We need the inner wall for two neighbouring ball turns at the end of a linear carriage. Take the datum at the part's middle, on the flat steel face that it backs onto.

- Two U-turns for 4 mm balls, centred 3.83 above and below the datum, 3.6 centreline radius, in a way 4.4 across. Their planes tilt 10°, so the turns spread apart away from the rail.
- Seat in the cap: half-round, radius 2.3, 13.2 long. On the rail side only, it opens into a slot 6.4 high and 1.3 deep. The part must end 3.25 from the datum on that side.
- Grease arrives at the upper end, against the steel face, and must reach both turns evenly.
- Left and right sides use the same part, turned end for end. It must be impossible to fit wrongly.

Balls pass at up to 1 m/s, lightly loaded. 400,000 a year.

At 400,000 a year this small part wants a simple multi-cavity mould, so it is a half-cylinder of 2.2 radius parted at its flat back. Acetal gives the balls a slippery wall.

Two ring-shaped grooves of 2.2 radius form the turns, each tilted 10°. Upside down the tilts would be wrong, so a key 1.8 high and 1.2 thick points to the rail. Turned the wrong way it lands on the cap's face, and the cap won't close.

Grease runs along a hollow of 0.75 radius in the back, which leaves 0.65 of wall under the turns at the crest and, because of their tilt, 0.6 at the flat back. One 1.1 hole at the middle leads it to a groove on the crest, 1.3 wide and 0.6 deep. From there the way to each turn is equally long. The length of 13 leaves 0.1 at each end of the seat.

The model, in CadQuery:

```python
"""Return guide. Inner wall of two turns. Grease runs down its hollow back to a hole midway, and from there equally far to each turn.
Its key points to the rail; the wrong way up it lands on the cap's face, and the cap won't close."""

import math
import cadquery as cq

RAIL_W = 20
ROW_X, ROW_Z = 10, 3.2  # loaded rows, from the middle of the rail's head
TURN_R, TURN_TILT, WAY_D = 3.6, 10, 4.4  # end turns; bore of the unloaded way
GAP = 0.3  # between the rail and all that passes it
GUIDE_R, GUIDE_L, KEY_H, KEY_T = 2.2, 13, 1.8, 1.2
HOLLOW_R, OIL_HOLE, OIL_GROOVE_W, OIL_GROOVE_DEEP = 0.75, 1.1, 1.3, 0.6
SIDES = (1, -1)
LEG_X = RAIL_W / 2 + GAP
GUIDE_X = ROW_X + TURN_R * math.cos(math.radians(TURN_TILT))
RISE = TURN_R * math.sin(math.radians(TURN_TILT))
FRONT = "XZ"  # the turn's section and the oil hole are drawn here; the hole extrudes toward -y

guide = (
    cq.Workplane("XY")
    .moveTo(-GUIDE_R, 0)
    .threePointArc((0, -GUIDE_R), (GUIDE_R, 0))
    .close()
    .extrude(GUIDE_L / 2, both=True)
)
key = cq.Workplane("XY", origin=(LEG_X - GUIDE_X, -KEY_T, 0)).box(
    GUIDE_X - LEG_X, KEY_T, KEY_H, centered=(False, False, True)
)
guide = guide.union(key)

turn = (
    cq.Workplane(FRONT)
    .moveTo(TURN_R, 0)
    .circle(WAY_D / 2)
    .revolve(360, (0, 0, 0), (0, 1, 0))
)
for k in SIDES:
    guide = guide.cut(
        turn.rotate((0, 0, 0), (0, 1, 0), -k * TURN_TILT).translate((0, 0, k * (ROW_Z + RISE)))
    )

hollow = cq.Workplane("XY").circle(HOLLOW_R).extrude(GUIDE_L / 2, both=True)
oil_groove = cq.Workplane("XY", origin=(0, -GUIDE_R, 0)).box(
    OIL_GROOVE_W, OIL_GROOVE_DEEP, 2 * (ROW_Z + RISE), centered=(True, False, True)
)
oil_hole = cq.Workplane(FRONT).circle(OIL_HOLE / 2).extrude(GUIDE_R)

result = guide.cut(hollow).cut(oil_groove).cut(oil_hole)
```
